- Closes the battery bay in a toy quadcopter's belly. The user opens it with a fingernail, at about 5 N, with no tools and no screws.
- Datum: craft's centre on the floor, z up; mm.
- Recess in the belly: z 2.3 to 3.5, 22.2×43.2, with a wing on the −x side out to x −14.4, 15 wide at its root and 11 at its end.
- Two windows above that wing at y ±3.6, each 3 wide, reach out to x −15.7 over the belly's floor, whose top is z 3.5.
- On the +x side a window 6.6 wide runs from x 11.6 to 16.2 and up to z 10.6. Its outer edge is a lip with its top at z 4.5. Below z 3.5 the window opens into the recess. A nick for the nail, as wide as the window, runs under the lip out to x 17.7 and up to z 3.4.
- It holds an 11 g lithium cell, which warms up in flight.
- 100,000 a year.

With no screw allowed, the door hooks in on one side and snaps shut on the other, all in one ABS moulding.

The plate is 1.2 mm thick and 0.1 mm clear of the recess all round. Two chamfered tabs, 2.6 mm wide, reach 1 mm over the belly's floor at the wing. The door is tilted in there and swung shut.

To make the latch soft I use the window's height: a hairpin, 6 mm wide with legs and bend about 1.15 mm thick, rises to z 10.4 and comes back down. Its barb lies 0.5 mm over the lip. As the hairpin closes, the barb's tip also sinks about 0.55 mm, and the lip lies only 0.1 mm below, so a flat barb would bind there. Its underside therefore rises 0.6 mm from the lip's edge to the tip, at about 50°, and clears the lip as it sinks. The thickness sets the force, which grows with its cube: with ABS at 2300 N/mm², a hairpin 1 mm thick with a flat barb would need only about 3 N from a nail at the leg's foot, even if nothing bound. At 1.15 mm, and with the sloped barb's tip higher up the leg, where it moves less, the full 0.5 mm takes about 5.5 N. The nail first slides the door across its 0.1 mm of play, which leaves 0.4 mm and about 4.5 N. So I expect it to let go at about 5 N, which a test has to confirm, and with it that the sloped barb holds in a fall.

Seven slots, 10 x 1.2 mm, let the cell's heat out. The mould gates on the underside, since the whole edge has to fit the recess.

One hazard stands: what a nail opens, a child opens. The cell, 8 x 20 x 34 mm, fits the small-parts cylinder, and on a toy ASTM F963 then wants it out of reach without a coin, a screwdriver or the like. On a toy that rules out the fingernail and no tools that the brief asks for. So before the mould is cut the lead engineer has to choose, with the buyer: either the craft is sold for ages 14 and up and not as a toy, and the fingernail stays, or it stays a toy, the brief gives up the fingernail, and the latch gets a release that only such a tool reaches. The model doesn't yet have such a release.

CAD program (CadQuery, mm):

```python
"""Battery door."""

from math import radians, tan
import cadquery as cq

SIDES = (-1, 1)
WALL = 1
DRAFT = 1
PLAY = 0.1
BELLY_Z = 2.3
FLOOR = 1.2
FLOOR_Z = BELLY_Z + FLOOR
DOOR, DOOR_WING = (11, 21.5), (14.3, 5.4)
DOOR_TAB_Y, DOOR_TAB_W, DOOR_TAB_L = 3.6, 2.6, 1.1
LATCH_X, LATCH_HALF, LATCH_BARB = 16.2, 3, 0.5  # the edge of the body's lip, and how far the barb lies on it
LATCH_Z, BARB_RISE = FLOOR_Z + WALL + PLAY, 0.6  # the barb's underside rises to its tip, to clear the lip as the hairpin sinks
DOOR_SLOT, DOOR_SLOT_PITCH, DOOR_SLOTS = (10, 1.2), 3.5, 7


def door_outline():
    (x, y), (wing_x, wing_y) = DOOR, DOOR_WING
    half = [(x, y - 1), (x - 1, y), (1 - x, y), (-x, y - 1), (-x, wing_y + 2), (-wing_x, wing_y)]
    return half + [(u, -v) for u, v in reversed(half)]


def latch():
    """A hairpin spring, thinner towards its top."""
    hairpin = (
        cq.Workplane("XZ")
        .moveTo(DOOR[0] - 0.5, BELLY_Z)
        .lineTo(DOOR[0] - 0.5, FLOOR_Z)
        .lineTo(11.75, FLOOR_Z)
        .lineTo(11.85, 8.8)
        .threePointArc((13.45, 10.4), (15, 9.15))
        .lineTo(15.65, 6.4)
        .lineTo(LATCH_X + LATCH_BARB, LATCH_Z + BARB_RISE + 0.25)
        .lineTo(LATCH_X + LATCH_BARB, LATCH_Z + BARB_RISE)
        .lineTo(LATCH_X, LATCH_Z)
        .lineTo(LATCH_X - PLAY, LATCH_Z)
        .lineTo(16.05, BELLY_Z)
        .lineTo(14.9, BELLY_Z)
        .lineTo(14.85, LATCH_Z)
        .lineTo(13.9, 8.85)
        .threePointArc((13.45, 9.25), (13, 8.8))
        .lineTo(12.95, BELLY_Z)
        .close()
        .extrude(LATCH_HALF + 1, both=True)
    )  # about 5 N at the nail
    low, high = BELLY_Z - 1, 12
    low_half, high_half = (LATCH_HALF - (z - FLOOR_Z) * tan(radians(DRAFT)) for z in (low, high))
    wedge = (
        cq.Workplane("YZ")
        .polyline([(-low_half, low), (low_half, low), (high_half, high), (-high_half, high)])
        .close()
        .extrude(LATCH_X + 5)
    )
    return hairpin.intersect(wedge)


x, top = -DOOR_WING[0], FLOOR_Z + WALL
tab = [(x, FLOOR_Z - 0.2), (x + 1.3, FLOOR_Z - 0.2), (x + 1.3, top - 0.6), (x + 0.7, top), (x - DOOR_TAB_L + 0.3, top), (x - DOOR_TAB_L, top - 0.3),
       (x - DOOR_TAB_L, FLOOR_Z + 0.3), (x - 0.6, FLOOR_Z + PLAY), (x, FLOOR_Z + PLAY)]

door = (
    cq.Workplane("XY", origin=(0, 0, BELLY_Z))
    .polyline(door_outline())
    .close()
    .extrude(FLOOR)
    .faces("<X")
    .edges("<Z")
    .chamfer(0.5)
)
for s in SIDES:
    door = door.union(
        cq.Workplane("XZ", origin=(0, s * DOOR_TAB_Y, 0))
        .polyline(tab)
        .close()
        .extrude(DOOR_TAB_W / 2, both=True)
    )
door = door.union(latch())

# cooling slots
slots = (
    cq.Workplane("XY", origin=(0, 0, BELLY_Z))
    .rarray(1, DOOR_SLOT_PITCH, 1, DOOR_SLOTS)
    .rect(*DOOR_SLOT)
    .extrude(FLOOR)
)
result = door.cut(slots)
```
